- Job: hold one end of the coil spring that presses a robot's drive wheel to the floor. One seat serves at either end.
- Spring: 37 mm outside, 30 mm inside, 3.5 mm wire. It must be 69 mm long at rest.
- Lower neighbour: the flat top of a swinging arm, only 20 mm wide, with an M6 thread 12 mm deep midway across. Along the arm, the flat reaches 22 mm from the thread's axis toward the arm's pivot, but only 8.5 mm the other way.
- Upper neighbour: a flat 10 mm plate with an M6 through thread, on the same axis at rest. At the closest, the arm has carried its own thread 8 mm sideways, toward its pivot.
- The two faces are 75 mm apart at rest and 56 mm at the closest, when the arm has tilted 4.5 degrees.
- Load: 230 N at rest, 310 N at the closest.
- Indoors, dry, some dust.
- 800 a year.

The 75 mm between faces less the 69 mm spring leaves 3 mm for each seat, so that is the flange thickness. The flange is 38 mm across and covers the whole coil.

A 29 mm spigot enters the spring with 0.5 mm of play all round and rises to 12 mm, with a 1 mm chamfer to lead the coil on. At the closest, the arm's 8 mm of sideways travel can use up that play, so the coil may rub on the spigot there. The spigot also backs the flange where the arm is too narrow or too short to do so: only 4.5 mm of thin rim stands free. At 310 N the rim sees 2.9 N per mm of coil at a 2.25 mm lever, about 4 MPa.

One M6 screw passes a 6.6 mm hole. With its 6 mm head, each seat takes 18 mm, so two heads still stand 20 mm apart at the closest.

All of it is round, so it is turned from aluminium bar and tumbled. Using the same seat at both ends leaves one part to stock.

The part in build123d (millimetres):

```python
"""Spring seat."""

from build123d import *

CLEAR = {3: 3.4, 4: 4.5, 5: 5.5, 6: 6.6, 8: 9, 12: 13.5}
SEAT_T, SEAT_H, SEAT_D, SEAT_SPIGOT = 3, 12, 38, 29


def turned(points, mode=Mode.ADD):
    """Revolves an outline of (radius, z) points about z."""
    revolve(Face(Wire.make_polygon([(r, 0, z) for r, z in points])), Axis.Z, mode=mode)


with BuildPart() as seat:
    hole, r, spigot = CLEAR[6] / 2, SEAT_D / 2, SEAT_SPIGOT / 2
    turned([(hole, 0), (r, 0), (r, SEAT_T), (spigot, SEAT_T), (spigot, SEAT_H - 1), (spigot - 1, SEAT_H), (hole, SEAT_H)])

result = seat.part
```
